This upright beside a robot's cabins guides two doors that slide past each other. Origin: its lower end, on the first door's rail seat; x away from the doors, y outward (to the right, looking along x, so the axes are left-handed), z up, in mm.

- It joins plates 626 apart; M5 screws at x 49.5 and 108.5, y 0.5.
- Rails, 310 long, centred at z 294: seats at x 0, y 0 and x 67, y 6. M3 at z 184, 244, 344, 404; end stops at 133, 455.
- M3 switches: x −18, 50; z 469.
- M4 idlers: x 29, 96; z 80. M4 jamb: x −4, 10; z 67, 479. M4 panel studs: x −18; z 72, 517.
- Shelf against y −5: M4 clearance at x −17, 124; z 263.
- Cabin at y −5.5. Side panel at y 22.5, with a rib at x −28 reaching in to y 10.5 at z 13–62, 477–507 and 527–618. Between z 62 and 477 the doors' arms pass, at y 10–12 and 16–18, inside a steel jamb at y 19.5.
- Keep fingers from the belts; the nearer one, the first door's, runs at x 20.
- Half of a 100 N lean on a door.
- 2,000 a year.

Everything here fastens to one long upright at fixed depths, so an extrusion in 6063-T6 gives the depths once, and drilling does the rest. It is sawn to 626 mm, then drilled and tapped in a jig.

Two 5 mm webs form the rail seats, stepped by 6 mm. That thickness gives M3 and M4 screws enough thread without nuts. Where the end screws enter, the section thickens to 11 mm squares, which leave 3 mm round each M5 thread.

At the door edge a 2 mm guard rises to y = 7.5, 3 mm short of the panel's rib, and closes the way to the belts where that rib runs. Over the arms' stroke it can't do so alone: a 12 mm slot would stay open between guard and jamb, and with the first door open a finger would reach that door's belt, 50 mm behind. Bristles would yield to the finger, so a flat steel strip, 14 × 2 × 475 mm, stands between the paths of the two arms, 1 mm from each: x −26 to −12, y 13 to 15, z 57 to 532. So it also shuts the 20 mm gap in the panel's rib at the upper panel stud. Two M3 × 20 screws at x −16.5, z 119 and 496, beyond the arms' stroke, clamp it on sleeves 6 mm across and 13 mm long.

The strip leaves slots of 6.3 mm to the guard's edge, 4.5 mm to the jamb and 7.5 mm to the side panel past the jamb's ends. A test finger's 10 N, midway between the screws, bends it 1.5 mm, so every slot stays under 8 mm. ISO 13857 asks for 40 mm behind such a slot where children can reach; the belt is 45 mm behind the strip's front edge. The strip is stainless, because it lies 6 mm over the inductive switch at x −18: that feels mild steel at 4 mm, but stainless only at about 3 mm. It covers that switch, the switch's lead and the shelf screw at x −17, so it goes on after them. The two panel studs follow, through 6 mm holes in it; the doors' arms then slide in on either side. The left post leaves the same slot, so its designer is asked for the same strip and holes. The first door's left arm has a latch tab below it, so that door goes in 20 mm above its shut height, to pass over the left strip's lower sleeve.

A 3 mm flange further back ends 0.5 mm behind the side panel and backs it when someone leans on it. A 4 mm fin reaches the second shelf screw.

Strength isn't critical: 50 N at mid-height bends the post with 7.8 N m, about 13 MPa even if only a 145 × 5 mm web carried it.

The model, in build123d:

```python
"""Right door post, drawn in its place on the robot.

The brief's origin is at (-126, -174.5, 276) here, and its y runs toward -y.
"""

import math
from build123d import *

PANEL_X = 163
CLEAR = {3: 3.4, 4: 4.5, 5: 5.5, 6: 6.6, 8: 9}  # ISO 273 medium
PITCH = {3: 0.5, 4: 0.7, 5: 0.8, 6: 1, 8: 1.25}  # ISO 261 coarse
POST_THREAD = 15
FLOOR_Z = 272
FLOOR_T = 4
ROOF_Z = 902
FLOOR_TOP = FLOOR_Z + FLOOR_T
SIDES, DOORS = (1, -1), (0, 1)


def paired(*points):
    """Each point on the left, followed by its mirror image on the right."""
    return [(x, side * y) for x, y in points for side in SIDES]


POST_Y, POST_EDGE_Y, POST_BOSS, FIN_T = 169.5, 196.5, 11, 4
FRONT_POST_X, REAR_POST_X = (-157, -82, -12, 8), (110, 128, 160)
GUARD_Y = 182
GUARD_T = 2
JAMB_X = (1 - PANEL_X, -136, -110)
JAMB_Z = (358, 740)
JAMB_SCREWS = [(x, z) for x in (JAMB_X[1] + 6, JAMB_X[2] - 6) for z in (JAMB_Z[0] - 15, JAMB_Z[1] + 15)]
POST_SCREWS = paired(*[(x, POST_Y + POST_BOSS / 2) for x in (FRONT_POST_X[1] + POST_BOSS / 2, FRONT_POST_X[2] - POST_BOSS / 2,
                                                              REAR_POST_X[1] + POST_BOSS / 2, REAR_POST_X[2] - POST_BOSS / 2)])
SHELF_SCREW_X = (-143, -2, 119)
SHELF_SCREW_Z = 539
CATCH_X = 144
CATCH_Z = (348, 793)
CATCHES = [(way * CATCH_X, z) for way in SIDES for z in CATCH_Z]
DOOR_TRAVEL, RAIL_Z, RAIL_X, SEAT_Y = 270, 570, (-126, -59), (174.5, 180.5)
YOKE_Z = (RAIL_Z - DOOR_TRAVEL / 2, RAIL_Z + DOOR_TRAVEL / 2)
RAIL_SCREW_Z = (-110, -50, 50, 110)
BLOCK_L = 40
BUMPER_D = 12
BUMPER_Z = [way * (DOOR_TRAVEL + BLOCK_L + BUMPER_D) / 2 for way in (-1, 1)]
PULLEY_TEETH = 20
BELT_PITCH = 3
BELT_L = 1200
SHAFT_X, SHAFT_Z = tuple(x + 30 for x in RAIL_X), 926
IDLER_Z, IDLER_THROW = SHAFT_Z - (BELT_L - PULLEY_TEETH * BELT_PITCH) / 2, 1
YOKE_H = 60
END_SWITCH_X = (-144, -76)
END_SWITCH_Z = {1: YOKE_Z[0] - YOKE_H / 2 + 2, -1: YOKE_Z[1] + YOKE_H / 2 - 2}
END_SWITCH_HOLE_Z = 12
GUARD_STRIP_SCREWS = [(-142.5, 395), (-142.5, 772)]  # x, z; the strip between the yokes' arms keeps fingers from the belts
LATCH_PINS = [(RAIL_X[door] + 11, YOKE_Z[door] + way * 45) for door, way in zip(DOORS, (-1, 1))]  # x, z
LATCH_T = 8
LATCH_HOLES = [(-19, -26), (1, -26)]


def level(z):
    return Plane.XY.offset(z)


def facing(point, axis):
    """The place of a round piece whose z points along axis."""
    return Plane(point, z_dir=axis).location


def rod(point, axis, d, length, draft=0):
    """A round bar from point along axis, which narrows by draft degrees."""
    start = Plane(point, z_dir=axis)
    if draft:
        return Solid.make_cone(d / 2, d / 2 - length * math.tan(math.radians(draft)), length, start)
    return Solid.make_cylinder(d / 2, length, start)


def prism(plane, corners, amount, radius=0):
    """A polygon on plane, extruded along the plane's normal."""
    with BuildPart() as part:
        with BuildSketch(plane) as outline:
            Polygon(*corners, align=None)
            if radius:
                fillet(outline.vertices(), radius)
        extrude(amount=amount, dir=plane.z_dir)
    return part.part


def cut(*tools):
    add(list(tools), mode=Mode.SUBTRACT)


def turned(*profile):
    """A solid of revolution about z through (radius, z) corners."""
    with BuildPart() as part:
        with BuildSketch(Plane.XZ):
            Polygon(*profile, align=None)
        revolve(axis=Axis.Z)
    return part.part


def tapped(point, axis, d, depth):
    """A blind thread, with the tap drill's run-out and point below it."""
    core = (d - PITCH[d]) / 2
    end = depth + 3 * PITCH[d]
    return facing(point, axis) * turned((0, 0), (d / 2, 0), (d / 2, depth), (core, depth), (core, end), (0, end + 0.6 * core))


def door_post_section():
    """A finger guard, two stepped seats for the rails, two screw bosses, a flange behind the side panel and a fin for the shelf."""
    (front, step, back, fin), y = FRONT_POST_X, POST_Y
    web = SEAT_Y[1] - (SEAT_Y[0] - y)
    return [(front, y), (step + POST_BOSS, y), (step + POST_BOSS, web), (back - POST_BOSS, web), (back - POST_BOSS, y), (fin, y), (fin, y + FIN_T), (back, y + FIN_T),
            (back, POST_EDGE_Y), (back - 3, POST_EDGE_Y), (back - 3, SEAT_Y[1]), (step, SEAT_Y[1]), (step, SEAT_Y[0]),
            (front + GUARD_T, SEAT_Y[0]), (front + GUARD_T, GUARD_Y), (front, GUARD_Y)]


def post_ports(section, side):
    xs = [x for x, _ in section]
    return [(x, y) for x, y in POST_SCREWS if min(xs) < x < max(xs) and y * side > 0]


LATCH_PLACES = [Pos(x, SEAT_Y[door] + LATCH_T / 2, z) * Rot(180 * door, 0, 0) for door, (x, z) in enumerate(LATCH_PINS)]
LATCH_SCREWS = [(place * Pos(x, 0, z)).position for place in LATCH_PLACES for x, z in LATCH_HOLES]


def door_post_holes(side):
    rails = [(x, RAIL_Z + z, 3) for x in RAIL_X for z in (*RAIL_SCREW_Z, *BUMPER_Z)]
    switches = [(x, END_SWITCH_Z[side] + END_SWITCH_HOLE_Z, 3) for x in END_SWITCH_X]
    idlers = [(x - IDLER_THROW, IDLER_Z, 4) for x in SHAFT_X]
    latches = [(x, z, 4) for x, _, z in LATCH_SCREWS if side > 0]
    guard_strip = [(x, z, 3) for x, z in GUARD_STRIP_SCREWS]
    return rails + switches + idlers + latches + guard_strip + [(x, SHELF_SCREW_Z, CLEAR[4]) for x in SHELF_SCREW_X[:2]] + [(x, z, 4) for x, z in CATCHES + JAMB_SCREWS if x < 0]


section = door_post_section()
side = -1
cross_holes = door_post_holes(-1)

with BuildPart() as part:
    add(prism(level(FLOOR_TOP), [(x, side * y) for x, y in section][::side], ROOF_Z - FLOOR_TOP))
    for x, y in post_ports(section, side):
        cut(tapped((x, y, FLOOR_TOP), (0, 0, 1), 5, POST_THREAD), tapped((x, y, ROOF_Z), (0, 0, -1), 5, POST_THREAD))
    cut(*[rod((x, side * POST_Y, z), (0, side, 0), d, POST_BOSS) for x, z, d in cross_holes])

result = part.part
```
